- Datum: centre of the plan at the rim where lid and base meet, y to the rear, z up.
- Job: cover a 208 x 162 mm tray of microscope slides, snap shut, and carry a 200 x 154 x 0.25 mm card inside its top. Slide tops reach z = 9.8.
- The base's lip is 1 mm high, its outer face 1.8 mm inside the outline.
- Hinge axis: y = 84.5, z = 0. Base knuckles, 6.5 mm across, span x = ±80 to ±95. Coiled spring pins for 2 mm holes reach in to x = ±74; the lid turns on them.
- Catch on the base: 23 mm long about x = 18.3, 1.3 mm proud, nose 0.9 mm below the rim, underside falling to the wall at 40 degrees. A thumb rib fills x = -36.3 to -0.3.
- The next box's corner feet are 17 mm long and 1 mm high, inner faces 1.6 mm inside the outline.
- Loads: 40 N stacked; opens at 5 to 20 N; may be pushed back against the base's rear wall.
- Ethanol wipes, -20 to 60 °C. Make 50,000 yearly.

A thin shell with a built-in snap, in this number, is an injection moulding. I choose ABS because it bends at the latch without breaking and stays flat enough to meet the rim.

The ceiling is at 11 mm, so card and slides keep 0.95 mm between them. The walls are 1.5 mm at the rim, which clears the lip by 0.3 mm, and thicken to 2.2 mm below the 2 mm top to back the latch and hinges.

The latch is a bar on two legs under a thumb rib. Its hook reaches 0.8 mm under the catch and has the same 40-degree slope. A window 26 mm long above it lets the mould form the hook without a slide.

The knuckles start 0.3 mm inboard of the base's. Their blind holes end 0.5 mm past the pin. Two gussets above each one stiffen the wall for when the lid is pushed back. Corner seats 0.7 mm deep, above the walls, hold the next box's feet.

The part in CadQuery (millimetres):

```python
"""Lid."""

from math import radians, tan
import cadquery as cq

LENGTH, WIDTH, CORNER = 208, 162, 3
DRAFT, SLOT_DRAFT, END_DRAFT = 1, 0.5, 5
PLAY, LONG_PLAY = 0.2, 0.3  # at small fits, and at those that span the box
EDGE = 0.4  # broken edges, and how far a feature is rooted in its wall
INSIDE_R, INSIDE_CORNER = 0.8, 1.2
RIM = 20
WALL = 2.5
LIP_H = 1
FOOT_L = 17
FOOT_W = 1.3
FOOT_H = 1
KNUCKLE_D, KNUCKLE_L = 6.5, 15
HINGE_BACK, HINGE_X = 3.5, 80
HINGE_Y = WIDTH / 2 + HINGE_BACK
LID_HINGE_X = HINGE_X - LONG_PLAY
LID_NOTCH_L = 17
NOTCH_DEPTH = 3.5
DIMPLE_R, DIMPLE_DEPTH, DIMPLE_ANGLE = 7, 0.5, 30
GUSSET_XS, GUSSET_T = (73, 76.5), 1.2
POCKET_X, POCKET_L, POCKET_W = 69, 5.5, 2.5  # cores the lid's knuckles from above
HOLE_D, BLIND_L = 2, 6.2  # ISO 8751 hole, 2 H12
LID_H, LID_WALL = 13, 1.5
LID_TOP, LID_TAPER = 2, 4.5  # the walls thicken toward the top, to back the latch and the knuckles
CEILING = LID_H - LID_TOP
SEAT_DEPTH = 0.7
RELIEF_L, RELIEF_DEPTH, RELIEF_H = 52, 0.3, 1.2
THUMB_L, THUMB_OUT, THUMB_T = 36, 3.3, 1.2
CATCH_OUT = 1.3
CATCH_NOSE = 0.9
LATCH_X = THUMB_L / 2 + LONG_PLAY
LATCH_ROOT, LEG_LEAD = 2.4, 6  # the latch thickens toward the wall, and its legs lead over the rim
TONGUE_OUT, TONGUE_DROP = 2.6, 3.2
WINDOW_L, WINDOW_W = 26, 1.5  # open at the top, for the steel that forms the bead
OVERLAP, LAND, LEAD_IN, HOLD_SLOPE = 0.8, 0.5, 45, 40  # the bead that springs under the catch
BEAD_OUT = CATCH_OUT - OVERLAP
BEAD_DROP = CATCH_NOSE + OVERLAP * tan(radians(HOLD_SLOPE))


def outline(z, inset=0):
    """The box's plan at a height, set in from the rim."""
    plan = (
        cq.Sketch()
        .rect(LENGTH - 2 * inset, WIDTH - 2 * inset)
        .vertices()
        .fillet(max(CORNER - inset, INSIDE_CORNER))
    )
    return cq.Workplane("XY", origin=(0, 0, z)).placeSketch(plan)


def front_section():
    """A plane through the latch's middle: x out from the front wall, y up from the rim."""
    return cq.Workplane(cq.Plane((LATCH_X, -WIDTH / 2, 0), (0, -1, 0), (-1, 0, 0)))


def lean(height, angle=DRAFT):
    """How far a slanted face moves sideways over a height."""
    return height * tan(radians(angle))


def both_sides(shape):
    return shape.mirror("YZ", union=True)


def drafted_end(shape, x, side=1):
    """The shape with its end at x drafted both ways from the parting at z = 0."""
    h = KNUCKLE_L
    slant = x - side * lean(h, END_DRAFT)
    waste = (
        cq.Workplane("XZ")
        .polyline([(x, 0), (slant, h), (x + side * h, h), (x + side * h, -h), (slant, -h)])
        .close()
        .extrude(LENGTH, both=True)
    )
    return shape.cut(waste)


def knuckle():
    """A barrel along +x from its square bearing face, with its web to the wall below the axis and a dimple above.

    The pin hole is blind, from the bearing face.
    """
    r = KNUCKLE_D / 2
    stock = KNUCKLE_L + EDGE
    dimple = (
        cq.Workplane("XY")
        .sphere(DIMPLE_R)
        .translate((KNUCKLE_L / 2, DIMPLE_DEPTH - r - DIMPLE_R, 0))
        .rotate((0, 0, 0), (1, 0, 0), -DIMPLE_ANGLE)
    )
    web = (
        cq.Workplane("XY")
        .box(stock, HINGE_BACK + EDGE, r, centered=False)
        .translate((0, -HINGE_BACK - EDGE, -r))
    )
    pin_hole = cq.Workplane("YZ").circle(HOLE_D / 2).extrude(BLIND_L)
    part = cq.Workplane("YZ").circle(r).extrude(stock).cut(dimple).union(web)
    return drafted_end(part, KNUCKLE_L).cut(pin_hole)


def gusset():
    """A rib from the web of a lid's knuckle up the rear wall, against the load at the back stop."""
    r = KNUCKLE_D / 2
    top = GUSSET_T / 2 - lean(LID_H - r, SLOT_DRAFT)
    thickness = (
        cq.Workplane("XZ")
        .polyline([(-GUSSET_T / 2, r), (GUSSET_T / 2, r), (top, LID_H), (-top, LID_H)])
        .close()
        .extrude(2 * HINGE_BACK, both=True)
    )
    return (
        cq.Workplane("YZ")
        .polyline([(-HINGE_BACK - EDGE, r), (0, r), (-HINGE_BACK - EDGE, LID_H - LID_TOP / 2)])
        .close()
        .extrude(GUSSET_T, both=True)
        .intersect(thickness)
    )


def notch(start, length):
    """The room in the lid's rear wall for a knuckle of the base, drawn upside down, below a rim at z = 0."""
    end = start + length
    flare, narrowing = lean(LIP_H, END_DRAFT), lean(NOTCH_DEPTH, END_DRAFT)
    return (
        cq.Workplane("XZ")
        .polyline([
            (start - flare, LIP_H),
            (start + narrowing, -NOTCH_DEPTH),
            (end - narrowing, -NOTCH_DEPTH),
            (end + flare, LIP_H),
        ])
        .close()
        .extrude(2 * HINGE_BACK)
        .edges("|Y")
        .edges("<Z")
        .fillet(INSIDE_R)
    )


lid = outline(0).extrude(LID_H, taper=DRAFT).faces(">Z").edges().fillet(EDGE)
lid = lid.cut(outline(0, LID_WALL).extrude(CEILING, taper=LID_TAPER))
lid = lid.faces(cq.selectors.NearestToPointSelector((0, 0, CEILING))).edges().fillet(INSIDE_R)

# Seats for the feet of the next box
seat_inset = lean(RIM - FOOT_H) + FOOT_W + LONG_PLAY
seats = (
    cq.Workplane("XY", origin=(0, 0, LID_H))
    .rarray(LENGTH, WIDTH, 2, 2)
    .rect(2 * (FOOT_L + LONG_PLAY), 2 * (FOOT_L + LONG_PLAY))
    .extrude(-SEAT_DEPTH, taper=DRAFT)
    .cut(outline(LID_H - SEAT_DEPTH, seat_inset - lean(SEAT_DEPTH)).extrude(SEAT_DEPTH, taper=DRAFT))
)
lid = lid.cut(seats)

# A rebate in the front rim clears the lip while the latch springs
rebate = (
    cq.Workplane("XY", origin=(0, LID_WALL - RELIEF_DEPTH - WIDTH / 2 + WALL / 2, 0))
    .rect(RELIEF_L, WALL)
    .extrude(RELIEF_H, taper=DRAFT)
)
lid = lid.cut(rebate)

# Hinge knuckles, their pin holes, gussets and pockets, and notches for the base's knuckles
notches = both_sides(notch(LID_HINGE_X, LID_NOTCH_L)).rotate((0, 0, 0), (0, 1, 0), 180)
lid = lid.cut(notches.translate((0, HINGE_Y, 0)))
lid_knuckle = knuckle().rotate((0, 0, 0), (0, 1, 0), 180).translate((LID_HINGE_X, HINGE_Y, 0))
lid = lid.union(both_sides(lid_knuckle))
for x in GUSSET_XS:
    lid = lid.union(both_sides(gusset().translate((x, HINGE_Y, 0))))
pockets = (
    cq.Workplane("XY", origin=(0, HINGE_Y, KNUCKLE_D / 2))
    .rarray(2 * POCKET_X, 1, 2, 1)
    .slot2D(POCKET_L, POCKET_W)
    .extrude(-KNUCKLE_D / 2, taper=DRAFT)
)
lid = lid.cut(pockets)

# Latch: a thumb rib over a tongue, with a window above its bead
tongue = (
    front_section()
    .moveTo(THUMB_OUT, 0)
    .lineTo(THUMB_OUT, THUMB_T)
    .lineTo(-EDGE, LATCH_ROOT)
    .lineTo(-EDGE, 0)
    .lineTo(PLAY, 0)
    .lineTo(PLAY + lean(TONGUE_DROP, LEG_LEAD), -TONGUE_DROP)
    .lineTo(TONGUE_OUT, -TONGUE_DROP)
    .lineTo(TONGUE_OUT, -BEAD_DROP)
    .tangentArcPoint((THUMB_OUT, 0), relative=False)
    .close()
    .extrude(THUMB_L / 2 + EDGE, both=True)
    .edges("|X")
    .filter(lambda e: e.Center().y < -WIDTH / 2 - WINDOW_W and abs(e.Center().z + BEAD_DROP) > EDGE)
    .fillet(EDGE)
)
tongue = drafted_end(tongue, LATCH_X + THUMB_L / 2)
tongue = drafted_end(tongue, LATCH_X - THUMB_L / 2, side=-1)
lid = lid.union(tongue)

bead_top = lean(WINDOW_W - BEAD_OUT, HOLD_SLOPE) - BEAD_DROP
bead_space = (
    front_section()
    .polyline([
        (0, 0),
        (0, -TONGUE_DROP),
        (BEAD_OUT + lean(TONGUE_DROP - BEAD_DROP - LAND, LEAD_IN), -TONGUE_DROP),
        (BEAD_OUT, -BEAD_DROP - LAND),
        (BEAD_OUT, -BEAD_DROP),
        (WINDOW_W, bead_top),
        (WINDOW_W, 0),
    ])
    .close()
    .extrude(WINDOW_L / 2, both=True)
)
lid = lid.cut(bead_space)

window = (
    cq.Workplane("XY", origin=(LATCH_X, -(WIDTH + WINDOW_W) / 2, LATCH_ROOT))
    .rect(WINDOW_L + 2 * lean(LATCH_ROOT), WINDOW_W + 2 * lean(LATCH_ROOT))
    .extrude(-LATCH_ROOT, taper=DRAFT)
)
lid = lid.cut(window)

result = lid
```
